A black pad marks the knee on the white right leg of a robot figure and takes the scuffs there.

- It is glued to the front of the thigh cover. Origin: the leg tube's axis at the cover's lower seam, z up.
- The cover's front stands 54 mm ahead of the axis at z = 0, 61 at z = 62 and 62 at z = 133.
- Across the knee it curves back. At z = 62 and 35 mm from the middle, it has fallen 9 mm on the inner side and 13 on the outer.
- Stay above the seam, as the shin cover below comes off separately, and below z = 150, as a lamp sits above.
- No load but knocks, in dry rooms.
- The yearly need is 40.

The pad must lie close on a surface that curves both ways and differs from inner to outer side. Printing in resin gives that back face directly, without a mould for 40 pieces. It is sanded and painted black.

Its back follows the cover with 0.1 mm left for glue, and its front runs parallel, 4.5 mm above the cover. That makes it 4.4 mm thick all over, enough to read as a separate pad and to be hit before the white paint.

The outline is a tall shield, 119 mm high and 70 mm across at its widest, narrowing to 44 mm at both ends, with 5 mm corners. It starts 10 mm above the seam, so the shin cover can come off without touching it. The edges run straight back toward the leg. Two slanted slots, 4 mm wide, cut through near the top.

The model, in build123d:

```python
"""Knee pad right, drawn as the left one and mirrored.

Origin: the figure's axis, midway between the two leg tubes, at the floor; z up, front toward -y.
The brief's origin, on the right leg tube's axis at the seam, lies at (-75, 0, 618) here.
"""

import math
from functools import cache
from itertools import accumulate
from build123d import *

LEG_X = 75
GLUE = 0.1
X = Vector(1, 0, 0)
Y = Vector(0, 1, 0)
ADD = Mode.ADD
CUT = Mode.SUBTRACT
BOTH = (1, -1)


def polar(r, degrees):
    return r * math.cos(math.radians(degrees)), r * math.sin(math.radians(degrees))


def symmetric(half):
    """The whole outline from its half on the +u side."""
    return [*half, *((-p[0], *p[1:]) for p in reversed(half) if p[0])]


def outline(corners, r=0):
    """A face through corners (u, v) or (u, v, radius)."""
    at, ends, edges = [Vector(c[0], c[1]) for c in corners], [], []
    for k, p in enumerate(at):
        radius = corners[k][2] if len(corners[k]) > 2 else r
        a, b = (at[k - 1] - p).normalized(), (at[(k + 1) % len(at)] - p).normalized()
        half = math.radians(a.get_angle(b)) / 2
        back = radius / math.tan(half)
        ends.append((p + a * back, p + (a + b).normalized() * (radius / math.sin(half) - radius) if back > 1e-6 else None, p + b * back))
    for (start, middle, end), following in zip(ends, ends[1:] + ends[:1]):
        if middle is not None:
            edges.append(Edge.make_three_point_arc(start, middle, end))
        if (following[0] - end).length > 1e-6:
            edges.append(Edge.make_line(end, following[0]))
    return Face(Wire(edges))


def lobes(*circles):
    """The face that a band wraps round circles (u, v, r), listed anticlockwise."""
    ways, edges = [], []
    for a, b in zip(circles, circles[1:] + circles[:1]):
        ways.append(math.degrees(math.atan2(b[1] - a[1], b[0] - a[0]) - math.acos((a[2] - b[2]) / math.dist(a[:2], b[:2]))))
    on = lambda c, degrees: Vector(c[0], c[1]) + Vector(polar(c[2], degrees))
    for k, c in enumerate(circles):
        sweep = (ways[k] - ways[k - 1]) % 360
        edges.append(Edge.make_three_point_arc(on(c, ways[k - 1]), on(c, ways[k - 1] + sweep / 2), on(c, ways[k])))
        edges.append(Edge.make_line(on(c, ways[k]), on(circles[(k + 1) % len(circles)], ways[k])))
    return Face(Wire(edges))


def prism(face, axis, span):
    """A sketch drawn out along an axis. Its (u, v) are (y, z) along X, (x, z) along Y and (x, y) along Z."""
    plane = Plane.YZ if axis == X else Plane.XZ if axis == Y else Plane.XY
    return Solid.extrude((plane * face).moved(Location(axis * min(span))), axis * (max(span) - min(span)))


def pad(face, axis, span, mode=ADD):
    """Extrudes a sketch in the piece at hand."""
    add(prism(face, axis, span), mode=mode)


def flowing(rows):
    """A function from 0..1 to a row, on curves that pass through the rows and never overshoot them."""
    steps = [math.hypot(b[0] - a[0], max(abs(v - u) for u, v in zip(a[1:5], b[1:5]))) for a, b in zip(rows, rows[1:])]
    rates = [[(v - u) / h for u, v in zip(a, b)] for a, b, h in zip(rows, rows[1:], steps)]
    slopes = [rates[0], *([2 * p * q / (p + q) if p * q > 0 else 0 for p, q in zip(a, b)] for a, b in zip(rates, rates[1:])), rates[-1]]
    starts = [0, *accumulate(steps)]

    def row(f):
        k = max([0, *(i for i in range(len(steps)) if starts[i] <= f * starts[-1])])
        h = steps[k]
        t = (f * starts[-1] - starts[k]) / h
        return [(1 + 2 * t) * (1 - t) ** 2 * a + t * (1 - t) ** 2 * h * p + t * t * (3 - 2 * t) * b + t * t * (t - 1) * h * q for a, b, p, q in zip(rows[k], rows[k + 1], slopes[k], slopes[k + 1])]

    return row


def surface(rows, relief=None, crowd=0):
    """Points of a body through rows (z, x0, x1, y0, y1, fullness): f runs up it, t round it from the front (0) to the back (1 or -1)."""
    row = cache(flowing(rows))

    def point(f, t, inset=0):
        if inset:
            normal = (point(f, t + 0.004) - point(f, t - 0.004)).cross(point(f + 0.006, t) - point(f - 0.006, t)).normalized()
            return point(f, t) - normal * inset
        z, x0, x1, y0, y1, n = row(f)
        turn = math.pi * t - crowd * math.sin(math.pi * t)
        u, v = math.sin(turn), -math.cos(turn)
        r = (abs(u) ** n + abs(v) ** n) ** (-1 / n)
        p = Vector((x0 + x1 + (x1 - x0) * u * r) / 2, (y0 + y1 + (y1 - y0) * v * r) / 2, z)
        return relief(p, turn) if relief else p

    return point


@cache
def sculpt(rows, inset=0, relief=None, levels=24, around=10, crowd=0):
    """The loft through rows, set in by inset along its normals."""
    point, wires = surface(rows, relief, crowd), []
    for k in range(levels):
        f = k / (levels - 1)
        ring = [point(f, j / around, inset) for j in range(-around, around)]
        if k in (0, levels - 1):
            level = sum(p.Z for p in ring) / len(ring)
            ring = [Vector(p.X, p.Y, level) for p in ring]
        ring += ring[:2]
        back, front = ((ring[j + 1] - ring[j - 1]) * (2 / 3) - (ring[(j + 2) % (2 * around)] - ring[j - 2]) / 12 for j in (2 * around, around))
        halves = ((ring[: around + 1], (back, front)), (ring[around:-1], (front, back)))
        wires.append(Wire([Edge.make_spline(points, ways, parameters=list(range(around + 1)), scale=False) for points, ways in halves]))
    return Solid.make_loft(wires)


LEG_ROWS = (  # the left leg, about the figure's axis
    (315, 41, 110, -39, 38, 2.2), (350, 42, 111, -37, 38, 2.2), (403, 39, 117, -38, 46, 2.2), (457, 35, 124, -42, 58, 2.2),
    (510, 30, 131, -46, 70, 2.2), (564, 27, 134, -50, 72, 2.2), (617, 26, 129, -54, 60, 2.3), (680, 22, 124, -61, 52, 2.4),
    (751, 26, 129, -62, 58, 2.3), (804, 27, 135, -68, 64, 2.2), (858, 23, 144, -76, 72, 2.2), (911, 18, 156, -82, 82, 2.2),
    (964, 14, 165, -84, 94, 2.2), (1005, 14, 165, -81, 102, 2.2), (1050, 18, 158, -73, 98, 2.2), (1090, 26, 147, -58, 78, 2.2),
    (1120, 44, 124, -34, 44, 2),
)


def leg_body(inset=0):
    return sculpt(LEG_ROWS, inset, levels=36)


def shifted(points, at):
    return [(u + at[0], v + at[1]) for u, v in points]


KNEE_PAD = [(22, 628), (34, 643), (35, 722), (22, 747)]
KNEE_PAD_T, INLAY_DEPTH, INLAY_PROUD = 4.5, 1.3, 0.2


def inlay(patch, body, depth=INLAY_DEPTH, proud=INLAY_PROUD):
    """The piece that fills a recess in a sculpted body, or with no depth lies on it."""
    with BuildPart() as piece:
        add(patch & body(-proud))
        add(body(depth - GLUE), mode=CUT)
    return piece.part


def slot(a, b, width):
    return lobes((*a, width / 2), (*b, width / 2))


def make_knee_pad_left():
    with BuildPart() as knee:
        add(inlay(prism(outline(shifted(symmetric(KNEE_PAD), (LEG_X, 0)), 5), Y, (-120, 0)), leg_body, 0, KNEE_PAD_T))
        for s in BOTH:
            pad(slot((LEG_X + 15 * s, 735), (LEG_X + 9 * s, 722), 4), Y, (-120, 0), CUT)
    return knee.part


piece = make_knee_pad_left()
plane = Plane.YZ

with BuildPart() as other:
    add(piece.mirror(plane))

result = other.part
```
